- Job: closes the ring gap between a slewing drive's fixed housing and its turning top plate. Grease is below, rain and water jets above.
- Datum: the shelf in the housing on which the seal sits, z = 0.
- Housing: 480 mm bore, 11.5 mm deep to its chamfer.
- Top plate: 436 mm rim, turning at up to 2.3 rpm; it can shift sideways by 0.6 mm under load. It is pushed in from above, with a tapered edge.
- Steel case, to be moulded in: an angle ring, 474.4 mm outside and 454 mm inside, 1.21 mm thick. Its flat leg is at z = 7.5 to 8.7, and its wall reaches down to z = 1.
- Garter spring: 2 mm wire coil on a 441.6 mm circle, at z = 3.
- -20 to +70 °C, mineral grease.
- 600 a year.

Grease and this temperature range suit nitrile rubber. It is compression moulded onto the steel case.

The rim is 480.8 mm across, so the housing squeezes it by 0.4 mm all round and the case backs it up. The section is a channel open to the grease below.

Two lips run on the plate. The lower one holds the grease. It is drawn 1.5 mm into the plate's rim and has a groove for the spring behind it, so it still touches when the plate shifts by 0.6 mm. The upper one, at the outer face, keeps dust and water out; it has 0.8 mm of preload, also more than the shift, and water from above presses it shut.

Both lips end in a small flat, 0.4 and 1 mm wide, not in a sharp edge, which suits moulding: the parting line can then lie away from the running edge. The outer top corner is chamfered by 1 mm.

The model, in OpenSCAD:

```openscad
// Outer seal. Heights here are from the drive's base face: the shelf, z = 0 in the brief, is at z = 91.

$fn = 360;

SHELF_Z = 91;
RIM_Z = 103.5;
EDGE = 1;
PLATE_R = 218;
SEAL_R = 240;
SQUEEZE = 0.4;
OUTER_PRELOAD = 1.5;
DUST_PRELOAD = 0.8;
OUTER_SEAL_WALL = 4;
OUTER_SEAL_FACE_R = 225;
// the spring behind the outer seal's lip
GARTER_R = PLATE_R + 2.8;
GARTER_Z = SHELF_Z + 3;
GARTER_D = 2;
WEB_Z = RIM_Z - EDGE - OUTER_SEAL_WALL;
CASE_R = SEAL_R - OUTER_SEAL_WALL;
// the outer seal's steel case
CASE_T = 1.21;
CASE_H = 6.5;
CASE_BORE_R = 227;
CASE_BEND = 1.5;
eps = 0.01;

// A channel that is open to the grease and tight in the rim; on the top plate run a dust lip, which water shuts, and a sprung lip.
module outer_seal_section() {
    rim = SEAL_R + SQUEEZE;
    face = RIM_Z - EDGE;
    dust = PLATE_R - DUST_PRELOAD;
    lip = PLATE_R - OUTER_PRELOAD;
    polygon([
        [rim, SHELF_Z], [rim, face - EDGE], [rim - EDGE, face],
        [OUTER_SEAL_FACE_R, face], [PLATE_R + 3, face - 2],
        [dust + 0.6, face - 0.5], [dust, face - 0.5], [dust, face - 1.5],
        [PLATE_R + 1.8, WEB_Z], [PLATE_R + 1, GARTER_Z + 2.5],
        [lip, GARTER_Z - 0.3], [lip, GARTER_Z - 0.7],
        [PLATE_R + 0.5, SHELF_Z + 0.5], [GARTER_R + 0.4, SHELF_Z + 0.5],
        [GARTER_R + 0.4, GARTER_Z + 2], [PLATE_R + 4, WEB_Z - 0.8],
        [OUTER_SEAL_FACE_R, WEB_Z], [CASE_R, WEB_Z], [CASE_R, SHELF_Z]
    ]);
}

// The seat of an angle ring that keeps the outer seal tight in the rim against grease pressure and the lip's drag.
module seal_case_section() {
    outside = CASE_R + CASE_T;
    bend = CASE_BEND + CASE_T;
    polygon(concat(
        [[CASE_BORE_R, WEB_Z - eps], [CASE_BORE_R, WEB_Z + CASE_T]],
        [for (a = [90 : -5 : 0])
            [outside - bend + bend * cos(a), WEB_Z + CASE_T - bend + bend * sin(a)]],
        [[outside, WEB_Z - CASE_H], [CASE_R - eps, WEB_Z - CASE_H], [CASE_R - eps, WEB_Z - eps]]
    ));
}

module garter_spring_section() {
    translate([GARTER_R, GARTER_Z]) circle(d = GARTER_D, $fn = 48);
}

rotate_extrude()
    difference() {
        outer_seal_section();
        seal_case_section();
        garter_spring_section();
    }
```
